Sonar staves look out sideways from the hull of an undersea vehicle. They need a smooth cover that lets sound through. One goes on each side, six a year in all.

From the middle of the forward frame as y = 0, and with angles from the hull's top, the opening runs from y = 0 to 1,310 and from 80.5 to 99.5°. The surrounding skin has an outside radius of 700. Frames of radius 690 offer M6 threads at y = 16 and 914, at 83.5 and 96.5°. There is no frame at the aft end, but a rail 101.6 wide runs behind the whole opening, with its edges at radius 689. Three staves, each 360 long and 80 wide, are centred at y = 255, 685 and 1,150; their flat faces lie 683.4 from the hull's axis.

Both sides are wet. Temperatures run from 4 to 55 °C, with fitting at 20 °C.

Sound should cross the cover with little reflection. ABS is far closer to water in density and sound speed than aluminium is, so I use it bare, without paint. A 10 mm sheet gives an inside radius of 690, just outside the frames, and leaves more than 5 mm of water over the staves.

The strip is cut flat on a router, because a laser would melt ABS this thick and give off toxic fumes, and rolled hot over a form. It is 230 mm wide round the outside, with 1 mm left at each long edge, and 1,306 mm long.

Four countersunk M6 screws hold it. The pair at y = 914 is fast. The pair at y = 16 sits in slots with 5 mm of travel, because 898 mm of ABS moves 898 × 0.00009 × 51 = 4.1 mm. The forward end stands 3 mm back to leave it room.

Two limits remain. The last 395 mm has no screws; the rail backs it against a push, but not against a pull. The third stave also reaches 21 mm past the window's end.

CAD program (CadQuery, mm):

```python
"""Aft window.

y runs aft from the vehicle's nose, along the hull's axis; the middle of the forward frame, y = 0 in the brief, is at F4 = 3490.
"""

import math
import cadquery as cq

HULL_R = 700
SKIN = 10
SKIN_IN = HULL_R - SKIN
SEAM, GROWTH, SLIDE = 2, 2, (-1.5, 3.5)  # a panel is fast at one row of screws and slides in slots at the others, from 2 to 60 C; a sliding end stands back by its growth
F4, F5 = 3490, 4420  # middles of the frames
FLANK_TO, FLANK_HALF = 4800, 9.5  # the sonar window: stations, and half its angle
WINDOW_SCREWS = (83.5, 96.5)
ROW = 16
CLEAR = {6: 6.6}
FLUSH = 0.2  # countersunk heads lie this far under the face


def sin(angle):
    return math.sin(math.radians(angle))


def cos(angle):
    return math.cos(math.radians(angle))


def radial(y, angle, r=0):
    """A place that faces outward: its z points away from the hull's axis, its y aft."""
    return cq.Workplane(
        cq.Plane(
            origin=(r * sin(angle), y, r * cos(angle)),
            xDir=(cos(angle), 0, -sin(angle)),
            normal=(sin(angle), 0, cos(angle)),
        )
    )


def sink_d(m):
    return 2.24 * m + 2 * FLUSH


EDGE = math.degrees(SEAM / 2 / HULL_R)

# the panel, less half a seam all round and the growth of its sliding end
half = FLANK_HALF - EDGE
y0, y1 = F4 + SEAM / 2 + GROWTH, FLANK_TO - SEAM / 2
skin = (
    cq.Workplane("XZ", origin=(0, y1, 0))
    .moveTo(SKIN_IN * cos(half), -SKIN_IN * sin(half))
    .lineTo(HULL_R * cos(half), -HULL_R * sin(half))
    .threePointArc((HULL_R, 0), (HULL_R * cos(half), HULL_R * sin(half)))
    .lineTo(SKIN_IN * cos(half), SKIN_IN * sin(half))
    .threePointArc((SKIN_IN, 0), (SKIN_IN * cos(half), -SKIN_IN * sin(half)))
    .close()
    .extrude(y1 - y0)
)

slide = SLIDE[1] - SLIDE[0]
sink = sink_d(6) + 1  # width of the countersinks 0.5 above the skin
for angle in WINDOW_SCREWS:
    # the fast row
    skin = skin.copyWorkplane(radial(F5 - ROW, angle, HULL_R + 0.5)).cskHole(CLEAR[6], sink, 90, depth=SKIN + 2)
    # the countersunk slots of the sliding row
    place = radial(F4 + ROW + sum(SLIDE) / 2, angle, HULL_R + 0.5)
    skin = skin.copyWorkplane(place).slot2D(slide + CLEAR[6], CLEAR[6], 90).cutBlind(-SKIN - 2)
    skin = skin.copyWorkplane(place).slot2D(slide + sink, sink, 90).cutBlind(-5, taper=45)

result = skin
```
